A robot arm's column is open on one side so that its shoulder servo can be fitted; please design the piece that closes it. Datum: the shoulder axis (z, toward the upper arm) where it crosses the column's centre line (y, up).

The column's edge runs along z = 0 from its floor at y = −54.9, and swings to z = 16 over the crown. A lip 1.5 mm high stands along it, 1.25 mm inside the skin. The skin to continue is 49.4 mm wide and 48.5 mm deep, with a crown of 24.7 mm radius.

Fixing points: a 4.8 mm boss with a 1.7 mm hole at (0, 18.6), ending at z = 8; and a slot through the 2.4 mm floor, 6.6 mm wide, z −11 to −7.6.

Inside, the servo reaches z = −13, and two 1.4 mm ribs at x = ±18.4 reach z = −10. No arm load, only hands. It comes off for service. 4,000 a year.

With no arm load, the cover only has to follow the skin, stay put and come off easily. I mould it in ABS with a 2.4 mm wall. Its inner face lies near z = −21.9, which leaves about 9 mm behind the servo for wiring.

The edge keeps a 0.15 mm seam and is rebated over the column's lip, which lines up the two skins.

One screw at the crown is enough, because a snap hook holds the foot. The hook is 6 mm wide, about 11 mm long and 1.2 mm thick at its root. Its 0.8 mm barb strains it by 1.5 × 1.2 × 0.8 / 11² = 1.2 %, which ABS takes. With the screw out, the cover swings open at the top and the hook lifts free.

The screw's head sits in a deep 4.4 mm hole on a 1.5 mm land. A 1.2 mm collar round the boss centres the cover there.

The model, in CadQuery:

```python
"""Column cover. Its hook snaps into the floor; with the screw out, the cover swings open at the top and the hook lifts free."""

import math
import cadquery as cq

NECK_Z, SHOULDER_Z = 109.5, 174  # heights of the J1 seam and of J2
WALL = 2.4
DRAFT_ANGLE, SKIN_DRAFT_ANGLE = 0.7, 1.2  # barrels and tiers taper to leave the mould
DRAFT, SKIN_DRAFT = math.tan(math.radians(DRAFT_ANGLE)), math.tan(math.radians(SKIN_DRAFT_ANGLE))
JOINT_GAP, SEAM_GAP = 0.4, 0.15
LIP_H, LIP_AT, LIP_PLAY = 1.5, 1.25, 0.15  # the body's lip under the cover: height, depth under the skin, play
CROOK, RUN_OUT = 3, 8  # radius inside an elbow; a skin is lofted this far past its ends
SEAM_SWING = (-7, 5, 3, 15)  # along the link: the seam's S from the tube's middle to the barrel
BARREL, DEPTH, WIDTH, MOUTH, LEAD, RUN, FULL = 49.4, 48.5, 49.4, 36, 16, 16, 0.74  # the elbow at the column's top
LENGTH = SHOULDER_Z - NECK_Z - JOINT_GAP
FLOOR = 6.8
CLEAR = 2.3
SINK = 4.4
BOSS = 4.8
SINK_WALL, SINK_FLOOR, SPIGOT = 1.2, 1.5, 1.2
COVER_SCREW_IN, COVER_BOSS_TOP = 6.1, 8  # in from the barrel's skin; z of the boss's end
HOOK_W, HOOK_T, HOOK_Z, HOOK_L, HOOK_PLAY, BARB = 6, 1, -11, 3.4, 0.2, 0.8  # the column cover's snap hook
FAR = 200


def round_at(place, d, start, end, draft=0):
    """A boss or hole along z, d across at start; with draft it widens toward end."""
    length, base, direction = abs(end - start), cq.Vector(*place, start), cq.Vector(0, 0, end - start)
    if draft:
        return cq.Solid.makeCone(d / 2, d / 2 + draft * length, length, base, direction)
    return cq.Solid.makeCylinder(d / 2, length, base, direction)


def prism(outline, half):
    """An outline on the YZ plane, extruded to both sides."""
    return cq.Workplane("YZ").polyline(outline).close().extrude(half, both=True)


def bezier(start, tip, end, full, t):
    a, b = start + (tip - start) * full, end + (tip - end) * full
    return start * (1 - t) ** 3 + a * 3 * t * (1 - t) ** 2 + b * 3 * t * t * (1 - t) + end * t ** 3


def ease(t):
    return t * t * (3 - 2 * t)


def elbow_rows(wall):
    """Rows from the mouth round the bend: (point inside the bend, point outside it, half width, where it is widest)."""
    radius = lambda z: BARREL / 2 - wall - SKIN_DRAFT * z
    V = cq.Vector
    h, crook, mouth, rows = DEPTH / 2 - wall, CROOK + wall, MOUTH + RUN_OUT, []
    for t in (k / 7 for k in range(7, 0, -1)):
        near, far = h + crook + (mouth - h - crook) * t ** 1.3, LEAD + (mouth - LEAD) * t
        rows.append((V(0, -radius(near), near), V(0, radius(far), far), radius((near + far) / 2), 0.5))
    for t in (k / 12 for k in range(13)):
        inner = bezier(V(0, -radius(h + crook), h + crook), V(0, -radius(h), h), V(0, -radius(h) - crook, h), 0.6, t)
        outer = bezier(V(0, radius(LEAD), LEAD), V(0, radius(-h / 2), -h), V(0, -RUN, -h), FULL, t)
        widest = (abs(1 - outer.y / inner.y) ** 14 + abs(1 - outer.z / inner.z) ** 14) ** (-1 / 14)  # it follows the two axes
        rows.append((inner, outer, radius((inner + (outer - inner) * widest).z) + (WIDTH - BARREL) / 2 * ease(t), widest))
    return rows


def tube_rows(a, b, steps, pace):
    spots = [k / steps for k in range(1, steps)]
    return [(a[0] + (b[0] - a[0]) * pace(t), a[1] + (b[1] - a[1]) * t, a[2] + (b[2] - a[2]) * ease(t), 0.5) for t in spots]


def half_section(inner, outer, half, widest):
    middle, turns = inner + (outer - inner) * widest, [math.pi * k / 12 for k in range(13)]
    points = [middle + ((inner if t < math.pi / 2 else outer) - middle) * abs(math.cos(t)) + cq.Vector(half * math.sin(t), 0, 0) for t in turns]
    across = cq.Vector(half * turns[1], 0, 0)
    edge = cq.Edge.makeSpline(points, tangents=[across, across * -1], parameters=list(range(13)), scale=False)
    return cq.Wire.assembleEdges([edge])


def skin(wall=0):
    """The link's outer body; with a wall, the room inside it."""
    rows = elbow_rows(wall)
    r, y = DEPTH / 2 - wall, -LENGTH - RUN_OUT
    foot = (cq.Vector(0, y, r), cq.Vector(0, y, -r), r, 0.5)
    rows += tube_rows(rows[-1], foot, round((LENGTH - RUN) / 5) + 3, lambda t: t ** 1.5) + [foot]
    sections = [half_section(*row) for row in rows]
    right = cq.Workplane(obj=cq.Solid.makeLoft(sections)).faces("%BSPLINE").val()
    ends = [
        cq.Face.makeFromWires(cq.Wire.assembleEdges([*s.Edges(), *s.mirror("YZ").Edges()]))
        for s in (sections[0], sections[-1])
    ]
    shell = cq.Shell.makeShell([right, right.mirror("YZ"), *ends])
    return cq.Workplane(obj=cq.Solid.makeSolid(shell).fix())


def floor_y(z):
    """The top of the floor in the link's foot, which falls toward the cover for draft."""
    return -LENGTH + FLOOR + WALL + DRAFT * z


def body_side(shift, band=True):
    """All that lies on the body's side of the seam, with the seam moved toward the cover by shift."""
    top = list(zip(SEAM_SWING, (-shift, -shift, LEAD - shift, LEAD - shift)))
    seam = (
        cq.Workplane("YZ", origin=(-FAR, 0, 0))
        .moveTo(*top[0])
        .bezier(top[1:], includeCurrent=True)
        .lineTo(FAR, top[3][1])
        .lineTo(FAR, FAR)
        .lineTo(-FAR, FAR)
    )
    if not band:
        return seam.lineTo(-FAR, -shift).close().extrude(2 * FAR)
    # the body keeps a whole ring at its foot
    foot = [(floor_y(z) + SEAM_GAP, z) for z in (-FAR, -shift)]
    return (
        seam.lineTo(-FAR, -FAR)
        .lineTo(*foot[0])
        .lineTo(*foot[1])
        .close()
        .extrude(2 * FAR)
        .edges(cq.selectors.NearestToPointSelector((0, *foot[1])))
        .fillet(WALL)
    )


def link_cover():
    """The outer half shell, rebated over the body's lip, with a deep sunk hole for the screw."""
    sunk = SINK + 2 * SINK_WALL
    place, end = (0, BARREL / 2 - COVER_SCREW_IN), COVER_BOSS_TOP
    room = (  # a collar centres the cover on the body's boss
        skin(WALL)
        .cut(round_at(place, sunk + 0.4, end + SPIGOT, -FAR / 4, DRAFT))
        .union(round_at(place, BOSS + 0.3, end, end + SPIGOT, 0.1))
    )
    lip = skin(LIP_AT - LIP_PLAY).intersect(body_side(LIP_H + SEAM_GAP, band=False))
    return (
        skin()
        .cut(body_side(SEAM_GAP))
        .cut(room)
        .cut(lip)
        .cut(round_at(place, CLEAR, end + 0.1, end - 2 * SINK_FLOOR))
        .cut(round_at(place, SINK, end - SINK_FLOOR, -DEPTH, DRAFT))
    )


root, ledge, tip = 0.8 - DEPTH / 2, HOOK_Z + HOOK_PLAY, HOOK_Z + HOOK_L - HOOK_PLAY
floor = floor_y(HOOK_Z)
under = lambda z: (floor + SEAM_GAP + DRAFT * (ledge - z), z)
top = floor + SEAM_GAP + HOOK_T
way = prism([under(root - 2), under(ledge), (floor - 1, ledge), (floor - 1, root - 2)], HOOK_W / 2 + 0.5)  # the mould's way to the barb
hook = prism([under(root), under(ledge), (floor - BARB, ledge), (floor - BARB, ledge + 0.5), (floor + 0.3, tip),
              (top, tip), (top + 0.35, root)], HOOK_W / 2)  # snap hook

result = link_cover().cut(way).union(hook)
```
